This is the rotating part of an undriven, steered front wheel on a small vehicle. Distances run outward along the axle from the upright's face. Two sealed bearings with C3 play, 20 × 47 × 14 mm, sit at 24 to 38 and 64 to 78 mm. A brake disc, bore 56.3 mm, with four 6.6 mm holes on 70 mm, has its outer face at 18 mm; the caliper reaches in to a radius of 52 mm as far as 28 mm. The wheel seats at 93 mm, with a 58 mm bore and four holes on 100 mm for M10 studs serrated to 11.3 mm; its middle is at 69 mm. A 47 mm snap-in cap closes the outer end. Loads are 743 N down, 520 N sideways at the ground, 210 mm below, and 55 N m of braking. The yearly need is 120.

The wheel's middle lies 2 mm inside the outer bearing's, so the weight hardly tips the hub. The side force does: 520 N × 0.21 m over the 40 mm between bearing centres is 2.7 kN on each, within what this bearing size carries.

Everything is round, so the hub is turned from 6061 bar in two chuckings and then drilled. Aluminium grows more than the steel bearings, by 47 × 11e-6 × 60 = 0.031 mm at 80 °C; the seats are therefore bored 0.035 mm tight. A 41 mm bore between them leaves a shoulder for each bearing.

An 84 mm boss carries the disc and stays 10 mm clear of the caliper. A 60 mm neck leads to the wheel flange, 122 mm across and 8 mm thick, with 11 mm holes into which the studs' serrations bite. A 57.9 mm spigot centres the wheel, and a groove inside it holds the cap.

The part in build123d (millimetres):

```python
"""Front hub."""

import math
from functools import cache
from build123d import *

FRONT_TRACK = 686
HUB_PRESS = {42: 0.035, 47: 0.035, 55: 0.04}  # bearing's outside diameter: how much smaller its seat in aluminium is; tight to over 80 C, and as much as C3 play bears when cold. This hub uses only 47
HUB_X = 274
RIM_OFFSET = 24
RIM_BORE = 58
STUD_PCD = 100
STUD_FLANGE = 8
STUD_HOLE = 11
FRONT_FACE = FRONT_TRACK / 2 + RIM_OFFSET - HUB_X
DISC_FACE = 18
DISC_BORE = 56
DISC_PCD = 70
DISC_BOSS = 84
FRONT_BEARINGS, SPACER_L = (24, 64), 26


def ring(pcd, count, start=0):
    return [(pcd / 2 * math.cos(a), pcd / 2 * math.sin(a)) for a in (math.radians(start + 360 * k / count) for k in range(count))]


def outline(points):
    """A face through (u, v) or (u, v, corner radius)."""
    with BuildSketch(mode=Mode.PRIVATE) as face:
        Polygon(*(p[:2] for p in points), align=None)
        for u, v, r in (p for p in points if len(p) > 2):
            fillet(face.vertices().sort_by_distance((u, v, 0))[0], r)
    return face.sketch_local


def broken(profile):
    """A lathe profile of (r, z) or (r, z, chamfer), with its chamfers drawn out."""
    out = []
    for a, p, b in zip([profile[-1], *profile], profile, [*profile[1:], profile[0]]):
        here = Vector(p[:2])
        out += [tuple(here + (Vector(q[:2]) - here).normalized() * p[2])[:2] for q in (a, b)] if len(p) > 2 else [p]
    return out


def spin(section, mode=Mode.ADD):
    """Revolves a half section of (r, z) about z, in the part being built."""
    revolve(Plane.XZ * section, Axis.Z, mode=mode)


def turn(profile, mode=Mode.ADD):
    spin(outline(broken(profile)), mode)


def drill(places, d, depth, plane=Plane.XY):
    """Holes at (u, v) of a plane, depth to each side of it."""
    with Locations(*(plane * Pos(*p) for p in places)):
        Cylinder(d / 2, 2 * depth, mode=Mode.SUBTRACT)


DISC_SEAT = [(DISC_BORE / 2, DISC_FACE - 3, 0.5), (DISC_BORE / 2, DISC_FACE), (DISC_BOSS / 2, DISC_FACE, 0.5)]
PILOT = RIM_BORE / 2 - 0.05
SEAT_42, SEAT_47, SEAT_55 = ((d - tight) / 2 for d, tight in HUB_PRESS.items())
HUB_END = FRONT_FACE + 11
HUB_PROFILE = [(SEAT_47, DISC_FACE - 3, 0.5), *DISC_SEAT, (DISC_BOSS / 2, DISC_FACE + 10), (30, DISC_FACE + 10), (30, FRONT_FACE - STUD_FLANGE), (61, FRONT_FACE - STUD_FLANGE), (61, FRONT_FACE, 0.5),
               (PILOT, FRONT_FACE), (PILOT, HUB_END, 1), (SEAT_47, HUB_END, 0.5), (SEAT_47, HUB_END - 4), (24.2, HUB_END - 4), (24.2, HUB_END - 7), (SEAT_47, HUB_END - 7),
               (SEAT_47, FRONT_BEARINGS[1]), (20.5, FRONT_BEARINGS[1]), (20.5, FRONT_BEARINGS[1] - SPACER_L), (SEAT_47, FRONT_BEARINGS[1] - SPACER_L)]
WHEEL_STUDS = ring(STUD_PCD, 4, 45)
DISC_SCREWS = ring(DISC_PCD, 4)


@cache
def make_front_hub():
    with BuildPart() as hub:
        turn(HUB_PROFILE)
        drill(WHEEL_STUDS, STUD_HOLE, STUD_FLANGE, Plane.XY.offset(FRONT_FACE))
        drill(DISC_SCREWS, 6, 10, Plane.XY.offset(DISC_FACE))
    return hub.part


result = make_front_hub()
```
